One part must hold motor and screw in line inside a robot tool changer. Heights are from the changer's face; angles are from its Hall board.

- Housing: 27 mm bore with bays out to radius 18.2, seat at −12.5 with a 24 mm bore in front of it, M2 threads at radius 15.7 (120°, 212°, 304°), reached from behind.
- Two 5 x 11 x 3 bearings, at −0.4 to −3.4 and −14 to −17.
- Thrust bearing 10 across, rear face at −12.8; it pushes rearward with up to 275 N.
- Stator: 25 across from −17.6 to −25.6. Its winding, 23.4 across with a 16 bore, starts at −13.9.
- A sliding skirt, bore 13.4, comes back to −11.3 round the front bearing. A 2.5 mm pin at radius 8.5 (180°), standing up to −3.6, keeps it from turning against 0.1 N m.
- A T20 key at −6.65 (32°) drives a toothed crown on the screw, 10.5 across with its tips at −5.15, and needs guiding close to the screw.
- Hall board: 6 wide, 0.8 thick, inner face at radius 10.6, down to −13.7.

500 a year.

Thin walls carry the bearings and the motor here, so I take 7075-T6, turned in two chuckings and then milled.

The front is a nose 13 across. It leaves 1 mm round the 11 mm bearing and 0.2 mm to the skirt. The rear bearing sits in a short hub of the same diameter, inside the winding's bore, which saves its length.

Between thrust seat and rear bearing stands a 1.2 mm web, relieved to 1 mm inside 9.4 mm: 275 / (π × 9.4 × 1) = 9 MPa of shear. Three ears, 3 thick, take M2 screws from behind. Two stand nearly opposite and carry almost all the thrust, up to 138 N each.

The rear cup is 26.96 outside and 25.05 inside, for a bonded stator. Its wall is just under 1 mm.

The guide pin is pressed into the 2.2 mm floor. At its tip 0.1 N m makes 11.8 N, and 11.8 × 7.9 / 1.53 = 61 MPa in the pin. A 4 mm hole reamed through the nose guides the key, and a notch takes the Hall board.

The part in build123d (millimetres):

```python
"""Carrier."""

from math import cos, radians, sin
from build123d import *

BODY_D = 50
BODY_L = 37
EDGE_BREAK = 0.2
BODY_R = BODY_D / 2
CARRIER_BORE = 24
MOTOR_BORE = 27
BAY_Z = -12.5
M2_CLEAR = 2.2
SLIP, PRESS, LEAD_IN = 0.04, 0.02, 0.3  # play of a located fit, interference of a press fit, chamfer at a fit
GUIDE_R = 8.5
GUIDE_D = 2.5
DRIVE_A = 282  # the Hall board's direction in the whole changer; in this part it lies on +x, at 0 degrees
COLLAR_H = 0.5
BEARING_D = 11
BEARING_W = 3
THRUST_D = 10
NOSE_D, NOSE_FRONT, THRUST_Z, WEB_BORE, WEB_RELIEF_D, WEB_RELIEF_H = 13, -0.4, -12.8, 6.4, 9.4, 0.2
FRONT_BEARING_Z, REAR_BEARING_Z = NOSE_FRONT - BEARING_W, -17
CARRIER_FRONT, CARRIER_BACK, EAR_BACK, CARRIER_CORNER = -11.5, -13.7, -15.5, 1.6
RELEASE_A = 314
CROWN_T = 0.65
TOOTH_H = 0.6
RELEASE_BEARING_D, RELEASE_MESH = 4, 1.5  # the key's lobes (ISO 10664 no. 20) run in a reamed hole of the carrier, its axis this far from the teeth's tips
CROWN_FRONT = FRONT_BEARING_Z - COLLAR_H
CROWN_ROOT = CROWN_FRONT - CROWN_T
RELEASE_Z = CROWN_ROOT - TOOTH_H - RELEASE_MESH  # the key's lobes reach 0.4 into the teeth
RELEASE_TURN = RELEASE_A - DRIVE_A
EAR_R, EAR_W, EAR_SPREAD = 15.7, 4.4, 92
EAR_ANGLES = [RELEASE_TURN + 180 + k * EAR_SPREAD for k in (-1, 0, 1)]
STATOR_D = 25
STACK_L = 8
STACK_FRONT = -17.6
STACK_BACK = STACK_FRONT - STACK_L
WINDING_ROOM_D, BOND = 24, 0.05  # the carrier's bore round the winding; play of a bonded seat
HALL_R = 10.6
HALL_W = 6
HALL_NOTCH_Z = EAR_BACK - 0.2
HALL_RELIEF_D, HALL_RELIEFS = 2.1, [(HALL_R, side * (HALL_W / 2 - 0.95)) for side in (-1, 1)]
ABOVE = (Align.CENTER, Align.CENTER, Align.MIN)


def polar(r, angle, side=0):
    """The point r out along a direction, and side to the left of it."""
    c, s = cos(radians(angle)), sin(radians(angle))
    return r * c - side * s, r * s + side * c


def outward(r, angle, z, side=0):
    """A plane whose normal points away from the main axis; its y lies along that axis."""
    return Plane((*polar(r, angle, side), z), x_dir=(*polar(1, angle + 90), 0), z_dir=(*polar(1, angle), 0))


def level(z):
    return Plane.XY.offset(z)


def turned(profile):
    """The half section of a turned piece from (radius, z) points; a third number rounds that corner."""
    with BuildSketch() as section:
        Polygon(*[p[:2] for p in profile], align=None)
        for r, z, radius in (p for p in profile if len(p) == 3):
            fillet(section.vertices().sort_by_distance((r, z, 0))[0], radius)
    return Plane.XZ * section.sketch


def corners(sketch):
    """The vertices at which an outline kinks."""
    def kinks(vertex):
        here = Vector(vertex)
        ways = [e.tangent_at(t) for e in sketch.edges() for t in (0, 1) if (e.position_at(t) - here).length < 1e-4]
        return len(ways) == 2 and abs(ways[0].dot(ways[1])) < 0.9999
    return sketch.vertices().filter_by(kinks)


def carrier_outline():
    with BuildSketch() as outline:
        Circle(CUP_R - 0.1)  # just under the pilot
        with Locations(*[Location(polar(EAR_R - 3, angle), angle) for angle in EAR_ANGLES]):
            SlotCenterToCenter(6, EAR_W)
        fillet(corners(outline.sketch_local), CARRIER_CORNER)
    return outline.sketch


def hall_notch_outline():
    """Takes the Hall board; the two round reliefs clear its corners."""
    with BuildSketch() as outline:
        with Locations((HALL_R, 0)):
            Rectangle(EAR_R, HALL_W + 0.2, align=(Align.MIN, Align.CENTER))
        with Locations(*HALL_RELIEFS):
            Circle(HALL_RELIEF_D / 2)
    return outline.sketch


CUP_R, STATOR_SEAT_R, EAR_TIP_R, STEP_R = (MOTOR_BORE - SLIP) / 2, (STATOR_D + BOND) / 2, EAR_R + EAR_W / 2 + 0.3, CARRIER_BORE / 2 - 0.2
WEB_BACK = REAR_BEARING_Z + BEARING_W
CARRIER_OUTSIDE = [(NOSE_D / 2 - EDGE_BREAK, NOSE_FRONT), (NOSE_D / 2, NOSE_FRONT - EDGE_BREAK), (NOSE_D / 2, CARRIER_FRONT), (STEP_R, CARRIER_FRONT), (STEP_R, BAY_Z), (EAR_TIP_R, BAY_Z),
                   (EAR_TIP_R, EAR_BACK), (CUP_R, EAR_BACK), (CUP_R, STACK_BACK)]
CARRIER_REAR_BORE = [(STATOR_SEAT_R + LEAD_IN, STACK_BACK), (STATOR_SEAT_R, STACK_BACK + LEAD_IN), (STATOR_SEAT_R, STACK_FRONT), (WINDING_ROOM_D / 2, STACK_FRONT), (WINDING_ROOM_D / 2, REAR_BEARING_Z),
                     (BEARING_D / 2 + LEAD_IN, REAR_BEARING_Z), (BEARING_D / 2, REAR_BEARING_Z + LEAD_IN), (BEARING_D / 2, WEB_BACK), (WEB_RELIEF_D / 2, WEB_BACK), (WEB_RELIEF_D / 2, WEB_BACK + WEB_RELIEF_H),
                     (WEB_BORE / 2, WEB_BACK + WEB_RELIEF_H)]
THRUST_SEAT_R = THRUST_D / 2 + 0.1  # the housing washer centres itself on its balls
CARRIER_FRONT_BORE = [(BEARING_D / 2 + LEAD_IN, NOSE_FRONT), (BEARING_D / 2, NOSE_FRONT - LEAD_IN), (BEARING_D / 2, CARRIER_FRONT + 0.4), (THRUST_SEAT_R, CARRIER_FRONT), (THRUST_SEAT_R, THRUST_Z), (WEB_BORE / 2, THRUST_Z)]

with BuildPart() as carrier:
    revolve(turned([*CARRIER_OUTSIDE, *CARRIER_REAR_BORE, *CARRIER_FRONT_BORE[::-1]]), Axis.Z)
    with BuildSketch(level(HALL_NOTCH_Z)):  # between the ears, and the notch of the Hall board
        Circle(BODY_R)
        add(carrier_outline(), mode=Mode.SUBTRACT)
        add(hall_notch_outline())
    extrude(amount=BODY_L, mode=Mode.SUBTRACT)
    with BuildSketch(level(CARRIER_BACK)):  # the winding's head lies round the rear bearing
        Circle(WINDING_ROOM_D / 2)
        Circle(NOSE_D / 2, mode=Mode.SUBTRACT)
    extrude(amount=REAR_BEARING_Z - CARRIER_BACK, mode=Mode.SUBTRACT)
    with Locations(*[(*polar(EAR_R, angle), BAY_Z) for angle in EAR_ANGLES]):
        Hole(M2_CLEAR / 2)
    with Locations((-GUIDE_R, 0, CARRIER_FRONT)):
        Hole((GUIDE_D - PRESS) / 2)
    with Locations(outward(0, RELEASE_TURN, RELEASE_Z)):  # the release key's bearing
        Cylinder(RELEASE_BEARING_D / 2, NOSE_D, align=ABOVE, mode=Mode.SUBTRACT)

result = carrier.part
```
